Where a soft silicone valve joins a rigid pipe in a pool cleaner, something has to keep the joint tight. The valve's outlet is a sleeve 32 mm across outside, with a groove 5.2 mm wide between shoulders of 36 and 34.8 mm diameter. Once the 28 mm pipe is pushed into the sleeve's 27.2 mm bore, the outside swells to about 32.7 mm. This part goes on first, over the smaller shoulder, and must grip the swollen sleeve without cutting it. Four suction ports open nearby, outside 38.4 mm diameter, and must stay clear. The joint sits in chlorinated water and sees about eight pressure pulses a second. 40,000 a year.

A plain closed ring is enough, because the pipe does the tightening from inside. Its bore is 32.2 mm: 0.1 mm a side loose on the bare sleeve, so it goes on easily, but about 0.25 mm a side tight once the pipe has swollen the silicone, which keeps its volume and so thins as it stretches. A bore of 32.6 mm would be only about 0.05 mm a side tight. The two mouldings can vary by more than that, so such a ring might not grip.

PP bears chlorine, and injection moulding gives a bore without a seam, since the mould parts at the lower face. The ring is 5 mm wide to fill its groove with 0.1 mm at each side. The wall of 2.1 mm makes it far stiffer than the silicone and brings it to 36.4 mm across, which keeps it clear of the ports. The lower edge of the bore is chamfered by 0.5 mm, so it slides over the shoulder and does not cut the sleeve.

The model, in build123d:

```python
"""Adjusting ring."""

from build123d import *

OUTLET_R = 16
VALVE_STRETCH, RING_SQUEEZE = 0.4, 0.3  # a side: the pipe widens the outlet until the ring squeezes it, by a little less than this, as the silicone thins
RING_WIDTH = 5
RING_WALL = 2.2


def outline(corners, plane=Plane.XZ):
    with BuildSketch(plane) as sketch:
        Polygon(*(corner[:2] for corner in corners), align=None)
        for u, v, radius in (corner for corner in corners if len(corner) > 2):
            fillet(sketch.vertices().sort_by_distance((u, v, 0))[0], radius)
    return sketch.sketch


bore, outer = OUTLET_R + VALVE_STRETCH - RING_SQUEEZE, OUTLET_R + RING_WALL
with BuildPart() as part:
    revolve(outline([(bore + 0.5, 0), (outer, 0), (outer - 0.1, RING_WIDTH, 0.5), (bore, RING_WIDTH), (bore + 0.05, 0.5)]), Axis.Z)

result = part.part
```
